This is the wheel-side half of a right-angle gearbox for a small robot car. Datum: output shaft axis, z from the gearbox's mounting face, motor toward -x.

- The inner half meets it at z 9.4. Outline there: x -26.3 to 11.4, 22.8 wide, and behind it a half-sleeve round the motor, 22.5 wide, to x -37.6. It has 1.5 mm pegs, 2 mm high, at (8.2, ±8.2) and takes 2 mm tapping screws at (-23.4, ±4.9).
- Output shaft: 6.2 mm collar, 187 rpm, up to 22 N radially here at stall.
- Gear pin: 2 mm, at x -11.25, ending at z 18.5.
- Gears reach z 17.35; the largest has a radius of 9.4 about the shaft.
- Motor: 20 mm round with flats 15 apart, axis at z 9.4, front face at x -26.5, with a 6 mm boss. A strap hooks on at x -32.7.
- M3 mounting screws at (-20.5, ±8.75).
- The wheel's hub begins at z 20.3, its rim at z 24.4.
- Grease stays inside. 8,000 a year.

At 8,000 a year, with bearings, peg holes and motor seat in one piece, this is an injection moulding in ABS. The parting plane is the motor's axis, so half the motor's round opens straight toward the mould's split and no slide is needed. Outer walls have 1 degree of draft.

The box's walls are 1.3 mm, with a 0.65 mm radius inside where floor meets wall. The floor's inner face lies at z 17.5, which leaves the gears 0.15 mm.

The shaft runs directly in a 6.35 mm bore. A ring outside lengthens it to 2.1 mm, so pressure at stall is 22 / (6.2 x 2.1) = 1.7 MPa, which greased plastic stands while the shaft hardly turns. The ring ends at z 19.6, 0.7 mm short of the hub. The pin's hole is blind, which traps the pin and keeps grease in.

Webs tie the screw bosses together. The motor's half-sleeve has 0.1 mm of play a side, and a hook 0.8 mm high with a sloped lead-in takes the strap.

CAD program (FreeCAD, mm):

```python
"""Outer case."""

import math
import FreeCAD as App
import Part
from FreeCAD import Vector

DRAFT, PIN_DRAFT = 1, 0.55  # degrees, on moulded walls, and in screw and peg holes; the shaft's bore and the pin's hole are straight
BOX_FRONT, BOX_REAR, BOX_W, BOX_T, BOX_WALL = 11.4, -26.3, 22.8, 18.8, 1.3
BOX_MID, BOX_R = BOX_T / 2, (5, 2)
BOX_FILLET = BOX_WALL / 2  # inside, between floor and walls
SLEEVE_END, SLEEVE_D, SLEEVE_T = -37.6, 22.5, 17.4
HOOK_X, HOOK = -32.7, (3.2, 5, 0.8)  # its catching face; length, width, height
MOUNT_X, MOUNT_Y, MOUNT_D, MOUNT_BOSS = -20.5, 8.75, 3.1, 5.2  # TT gearmotor pattern, M3
CASE_SCREW_AT, CASE_SCREW, CASE_BOSS = (-23.4, 4.9), (2, 16), 4.2
DOWEL_AT, DOWEL, DOWEL_BOSS = (8.2, 8.2), (1.5, 2), 3.6
RING = (9, 0.8)
PIN_D = 2
PIN_L = 18
PIN_Z = 0.5
PIN_BOSS = 4.6
PIN_PLAY = 0.05
RUN = 0.2
JOURNAL_PLAY = 0.15
MODULE = 0.5
SMALL = {"crown": 9, "second": 15, "third": 15}
LARGE = {"second": 36, "third": 30, "output": 30}
PIN_X = -MODULE * (SMALL["third"] + LARGE["output"]) / 2
COLLAR_D = 6.2
MOTOR_D = 20
MOTOR_FLATS = 15
MOTOR_BOSS = (6, 1.6)

SLOPE = math.tan(math.radians(DRAFT))


def mirrored(x, y):
    return (x, -y), (x, y)


def post(d, at, z0, z1, draft):
    """Round posts from z0 to z1, d across at z0."""
    r1 = d / 2 - abs(z1 - z0) * math.tan(math.radians(draft))
    (low, r_low), (high, r_high) = sorted([(z0, d / 2), (z1, r1)])
    posts = []
    for x, y in at:
        cone = Part.makeCone(r_low, r_high, high - low, Vector(x, y, low))
        # keep the seam on the side of the outer wall
        cone.rotate(Vector(x, y, 0), Vector(0, 0, 1), math.copysign(90, y))
        posts.append(cone)
    return posts


def arc_outline(arcs, z):
    """A closed wire of arcs (x, y, radius, start angle, sweep), joined by lines."""
    def point(x, y, r, angle):
        a = math.radians(angle)
        return Vector(x + r * math.cos(a), y + r * math.sin(a), z)

    edges = []
    for i, (x, y, r, start, sweep) in enumerate(arcs):
        end = point(x, y, r, start + sweep)
        edges.append(Part.Arc(point(x, y, r, start), point(x, y, r, start + sweep / 2), end).toShape())
        following = arcs[(i + 1) % len(arcs)]
        edges.append(Part.LineSegment(end, point(*following[:4])).toShape())
    return Part.Wire(edges)


def box_outline(inset, z, lean=0):
    """The box's outline at z, drawn in by lean for the draft."""
    front = BOX_R[0] - inset
    rear = max(BOX_R[1] - inset, 1)
    x_front, y_front = BOX_FRONT - inset - front, BOX_W / 2 - inset - front
    x_rear, y_rear = BOX_REAR + inset + rear, BOX_W / 2 - inset - rear
    return arc_outline([
        (x_front, y_front, front - lean, 0, 90),
        (x_rear, y_rear, rear - lean, 90, 90),
        (x_rear, -y_rear, rear - lean, 180, 90),
        (x_front, -y_front, front - lean, 270, 90),
    ], z)


def drafted_box(inset, height, radius):
    """A drafted box that stands on the parting, with its top edges rounded."""
    top = BOX_MID + height
    box = Part.makeLoft([box_outline(inset, BOX_MID), box_outline(inset, top, height * SLOPE)], True, True)
    return box.makeFillet(radius, [e for e in box.Edges if e.CenterOfMass.z > top - 0.01])


def web(start, end, width):
    """A drafted slot from the parting to the box's face, wider at the face."""
    angle = math.degrees(math.atan2(end[1] - start[1], end[0] - start[0]))
    wires = []
    for z in (BOX_MID, BOX_T):
        r = width / 2 + (z - BOX_MID) * SLOPE
        wires.append(arc_outline([(*end, r, angle - 90, 180), (*start, r, angle + 90, 180)], z))
    return Part.makeLoft(wires, True, True)


def prism_xz(points, width):
    """A polygon in XZ, extruded to width, centred on y = 0."""
    corners = [Vector(x, -width / 2, z) for x, z in points]
    return Part.Face(Part.makePolygon(corners + corners[:1])).extrude(Vector(0, width, 0))


def motor_room(d, flats, x0, x1):
    """Half of the motor's flatted round between x0 and x1, on one side of the parting, with drafted ends."""
    run = flats / 2 * SLOPE
    top = BOX_MID + flats / 2
    cylinder = Part.makeCylinder(d / 2, x1 - x0, Vector(x0, 0, BOX_MID), Vector(1, 0, 0))
    return cylinder.common(prism_xz([(x0, BOX_MID), (x1, BOX_MID), (x1 - run, top), (x0 + run, top)], 2 * d))


def make_outer_case():
    flat = BOX_MID + SLEEVE_T / 2

    room = drafted_box(BOX_WALL, BOX_MID - BOX_WALL, BOX_FILLET)
    for d, at in ((MOUNT_BOSS, mirrored(MOUNT_X, MOUNT_Y)), (CASE_BOSS, mirrored(*CASE_SCREW_AT)), (DOWEL_BOSS, mirrored(*DOWEL_AT))):
        room = room.cut(post(d + 2 * BOX_MID * SLOPE, at, BOX_T, BOX_MID, DRAFT))
    # webs that tie the bosses to each other
    for side in (-1, 1):
        room = room.cut(web((MOUNT_X, side * MOUNT_Y), (CASE_SCREW_AT[0], side * CASE_SCREW_AT[1]), 3))

    case = drafted_box(0, BOX_MID, 0.8)
    case = case.fuse(motor_room(SLEEVE_D, SLEEVE_T, SLEEVE_END, BOX_REAR + BOX_WALL)).removeSplitter()
    case = case.cut(room)
    case = case.cut(motor_room(MOTOR_D + RUN, MOTOR_FLATS + RUN, SLEEVE_END - 1, BOX_REAR))
    # seat of the motor's bearing boss
    case = case.cut(Part.makeCylinder(MOTOR_BOSS[0] / 2 + 0.05, 2 * MOTOR_BOSS[1],
                                      Vector(BOX_REAR + MOTOR_BOSS[1], 0, BOX_MID), Vector(-1, 0, 0)))
    # hook for the strap, with its lead-in
    hook = prism_xz([(HOOK_X, flat), (HOOK_X, flat + HOOK[2]), (HOOK_X - HOOK[0] / 2, flat + HOOK[2]), (HOOK_X - HOOK[0], flat)], HOOK[1])
    case = case.fuse(hook).removeSplitter()
    case = case.cut(post(MOUNT_D, mirrored(MOUNT_X, MOUNT_Y), BOX_T, BOX_MID, -PIN_DRAFT))

    case = case.fuse(post(RING[0], [(0, 0)], BOX_T, BOX_T + RING[1], DRAFT)
                     + post(PIN_BOSS, [(PIN_X, 0)], BOX_T, BOX_T + RING[1], DRAFT)).removeSplitter()
    case = case.cut(Part.makeCylinder((COLLAR_D + JOURNAL_PLAY) / 2, BOX_T + RING[1] - BOX_MID, Vector(0, 0, BOX_MID)))
    case = case.cut(Part.makeCylinder((PIN_D + PIN_PLAY) / 2, PIN_Z + PIN_L + 0.1 - BOX_MID, Vector(PIN_X, 0, BOX_MID)))
    case = case.cut(post(DOWEL[0] + 0.1, mirrored(*DOWEL_AT), BOX_MID, BOX_T - 2 * BOX_WALL, PIN_DRAFT))
    case = case.cut(post(CASE_SCREW[0] + 0.2, mirrored(*CASE_SCREW_AT), BOX_T, BOX_MID, -PIN_DRAFT))
    return case.removeSplitter()


result = make_outer_case()
Part.show(result)
```
